We need the small gear between a robot's swivel motor and its reducer. It meshes with a wheel of 84 teeth, module 1.25, 12 mm wide, whose axis is 68.75 mm from the motor's.

Measure from the motor's flange face. The motor's shaft is Ø19, 40 mm long, with a 6 mm key. The wheel lies from 26 to 38 mm. The gear is fitted to the motor first and must pass a Ø40 bore with it, both at assembly and when the motor is changed.

Peak torque is 6.4 N m, in both directions, at up to 3,640 rpm. It runs in grease. Quantity: 300 a year.

The centre distance leaves 2 × 68.75 / 1.25 − 84 = 26 teeth. Their tips measure 35 mm, so the gear passes the Ø40 bore.

The tooth force is 6.4 / 0.01625 = 390 N, about 75 MPa at the tooth root over 12 mm. That is low, so wear decides: 16MnCr5, hobbed and case hardened, with the bore ground afterwards to run true. The teeth are 14 mm wide and overlap the wheel by 1 mm at each end, which forgives small errors in height.

A hub of Ø29, just under the 29.4 mm root circle, lets the hob run out and brings the length to 32 mm. The keyway runs right through for the broach and leaves 1.8 mm of hub at its corners. An M5 set screw, a quarter turn from the key, holds the gear along the shaft.

CAD program (FreeCAD, mm):

```python
"""Pinion. z = 0 is its toothed end, 39 mm from the motor's flange face; z runs toward the motor."""

import FreeCAD as App
import Part
from FreeCAD import Vector
from math import acos, cos, degrees, pi, radians, sin, tan

KEY_PLAY = 0.02
LEAD_IN = 0.5
KEYWAY = {3: 1.4, 5: 2.3, 6: 2.8}


def polar(r, angle):
    return Vector(r * cos(radians(angle)), r * sin(radians(angle)), 0)


MOTOR_SHAFT, MOTOR_KEY = 19, 6
J1_MODULE = 1.25
J1_PINION_TEETH = 26
J1_FACE = 12


def closed(turns):
    """Three-point arcs, linked by lines."""
    edges = []
    for turn, after in zip(turns, turns[1:] + turns[:1]):
        edges.append(Part.Arc(*turn).toShape())
        edges.append(Part.LineSegment(turn[-1], after[0]).toShape())
    return Part.Face(Part.Wire(edges))


def keyway(shaft, key, start, end):
    reach = shaft / 2 + KEYWAY[key]
    width = key + KEY_PLAY
    return Part.makeBox(reach, width, end - start, Vector(0, -width / 2, start))


def half_tooth(module, teeth, r, backlash):
    """Half the angle that a 20 degree involute tooth takes at radius r."""
    pitch, pressure = module * teeth / 2, radians(20)
    angle = acos(min(1, pitch * cos(pressure) / r))
    return degrees((pi * module / 2 - backlash) / (2 * pitch) + tan(pressure) - pressure - tan(angle) + angle)


SPUR_BACKLASH = 0.06


def spur(module, teeth):
    radii = [module * (teeth / 2 + h) for h in (-1.25, -0.1, 1)]
    flank = [(r, half_tooth(module, teeth, r, SPUR_BACKLASH)) for r in radii]
    return closed([[polar(r, 360 * k / teeth + side * a) for r, a in flank[::-side]] for k in range(teeth) for side in (-1, 1)])


PINION_HUB, PINION_LENGTH = 29, 32

toothed = spur(J1_MODULE, J1_PINION_TEETH).extrude(Vector(0, 0, J1_FACE + 2))
hub = Part.makeCylinder(PINION_HUB / 2, PINION_LENGTH - J1_FACE - 2, Vector(0, 0, J1_FACE + 2))
part = toothed.fuse(hub).removeSplitter()

# A bored H7 recess with a lead-in.
bore = Part.makeCylinder(MOTOR_SHAFT / 2, PINION_LENGTH)
lead = Part.makeCone(MOTOR_SHAFT / 2, MOTOR_SHAFT / 2 + LEAD_IN, LEAD_IN, Vector(0, 0, PINION_LENGTH - LEAD_IN))
part = part.cut(bore).cut(lead)

# A radial M5 set screw on the hub's +y side
screw = Part.makeCylinder(5 / 2, 7, Vector(0, PINION_HUB / 2, 24), Vector(0, -1, 0))
part = part.cut(screw)

part = part.cut(keyway(MOTOR_SHAFT, MOTOR_KEY, 0, PINION_LENGTH))

result = part.removeSplitter()
Part.show(result)
```
